A drone's motor has to stand on a 10 mm square arm with its flat 24 mm foot 6 mm above the arm's top face, so that the propeller runs level with its guard. Measured from the motor's axis, the foot has M3 threads 9.5 mm either way along the arm and 8 mm either way across it, and the shaft's tail with its 5.4 mm clip stands 2.5 mm below the foot; the screws come from below, two through the arm and two beside it. The piece between them carries 7.5 N of lift and 0.12 N m of torque, with vibration, and 18 are needed a year.

The part is a 24 mm disc, as wide as the motor's foot, in 6061-T6. Six millimetres of it lie above the arm, and two cheeks reach 2 mm down the arm's sides.

The slot between the cheeks is 10.4 mm wide, so it slips over a 10 mm arm and squares the motor to it. The cheeks also give the two outer screws a seat beside the arm. A 9 mm bore clears the shaft's tail and clip.

The four 3.2 mm holes follow the motor's threads. Those along the arm leave 0.9 mm to the rim, enough because the screws clamp downward and the loads are small.

Disc and bore are turned from bar, the slot and screw holes are milled, and tumbling takes off the burrs.

The part in FreeCAD (millimetres):

```python
"""Motor mount. A spacer that straddles the arm; z = 0 is the motor's seat."""

import FreeCAD as App
import Part
from FreeCAD import Vector

M3_CLEAR = 3.2
MOTOR_ALONG, MOTOR_ACROSS = 19, 16
MOTOR_HOLES = [(-MOTOR_ALONG / 2, 0), (MOTOR_ALONG / 2, 0), (0, -MOTOR_ACROSS / 2), (0, MOTOR_ACROSS / 2)]
MOUNT_D, MOUNT_T, MOUNT_BORE = 24, 6, 9
SADDLE_W, SADDLE_DEEP = 10.4, 2

height = MOUNT_T + SADDLE_DEEP
bottom = Vector(0, 0, -height)

mount = Part.makeCylinder(MOUNT_D / 2, height, bottom)
mount = mount.cut(Part.makeCylinder(MOUNT_BORE / 2, height, bottom))
saddle = Part.makeBox(2 * MOUNT_D, SADDLE_W, SADDLE_DEEP, Vector(-MOUNT_D, -SADDLE_W / 2, -height))
mount = mount.cut(saddle)
for x, y in MOTOR_HOLES:
    mount = mount.cut(Part.makeCylinder(M3_CLEAR / 2, height, Vector(x, y, -height)))

result = mount
Part.show(result)
```
